Design the mount for the gearmotor that swings our dinosaur's tail. Twelve a year, inside the trunk, damp but out of the rain.

The motor's shaft is vertical; its axis and the gearbox's top face are the datum. The gearbox is 130 square, hangs below, weighs 10 kg with its motor, and has four M8 threads on a square of 90. Its shaft is 25, with a 30 collar that rises 15. From that height a crank turns all round, reaching out 82 mm, so it passes over the screws. Hexagon heads for M8 are 5.3 high.

The frame offers one 50 × 50 steel tube. Its top is level with the gearbox's top face, and its near side runs 79.4 from the shaft's axis. The crank's rod lies 54 above the datum face and pulls with up to 3.8 kN, roughly along that tube.

The crank leaves 15 mm for plate and screw heads together. An 8 mm plate with 5.3 heads takes 13.3 and leaves 1.7; a 10 mm plate would touch. So the thickness is 8, and the plate lies flat on the tube with the gearbox hung beneath it.

It is cut by laser from S235 and welded on. It laps the tube's full 50 mm, which gives two long weld lines. The width of 120 leaves 15 mm beyond the screws' centres. The rod pulls 50 mm above the plate's middle and twists it with 3.8 × 50 = 190 N m; at the tube's edge that is 3 × 190,000 / (120 × 8²) = 74 MPa of shear, against about 136 at yield.

The shaft's hole is 33, which clears the collar by 1.5 all round, and the screw holes are 9, so the motor can be shifted a little before tightening.

The model, in CadQuery:

```python
"""Tail motor plate."""

import math
import cadquery as cq

CHORD_W = 50
CLEARANCE = {3: 3.4, 4: 4.5, 5: 5.5, 6: 6.6, 8: 9, 10: 11, 12: 13, 14: 15}
MOTOR = {"shaft": 25, "screw": 8, "pitch": 90}  # 24 V, 1500 rpm, self-locking worm gears
PLATE = 8
TRUSS_Y = 170
INSIDE = TRUSS_Y - CHORD_W / 2
FOUR_BARS = {"Tail": (250, 265.5, 65, 430, 0)}


def polar(radius, angle):
    return cq.Vector(radius * math.cos(math.radians(angle)), radius * math.sin(math.radians(angle)))


def crank_centre(name):
    """From the lever's pivot to a crank that lies in line with both ends of its lever's swing."""
    lever, middle, crank, rod, pose = FOUR_BARS[name]
    return polar(math.sqrt(lever**2 - crank**2), middle) + polar(rod, middle + 90)


half = MOTOR["pitch"] / 2 + 15
end = -INSIDE - crank_centre("Tail").y

result = (
    cq.Workplane("XY")
    .box(2 * half, end + half, PLATE, centered=False)
    .translate((-half, -half, 0))
    .edges("|Z")
    .fillet(3)
    # Room for the shaft and the four screws.
    .faces(">Z")
    .workplane(origin=(0, 0, 0))
    .hole(MOTOR["shaft"] + 8)
    .rarray(MOTOR["pitch"], MOTOR["pitch"], 2, 2)
    .hole(CLEARANCE[MOTOR["screw"]])
)
```
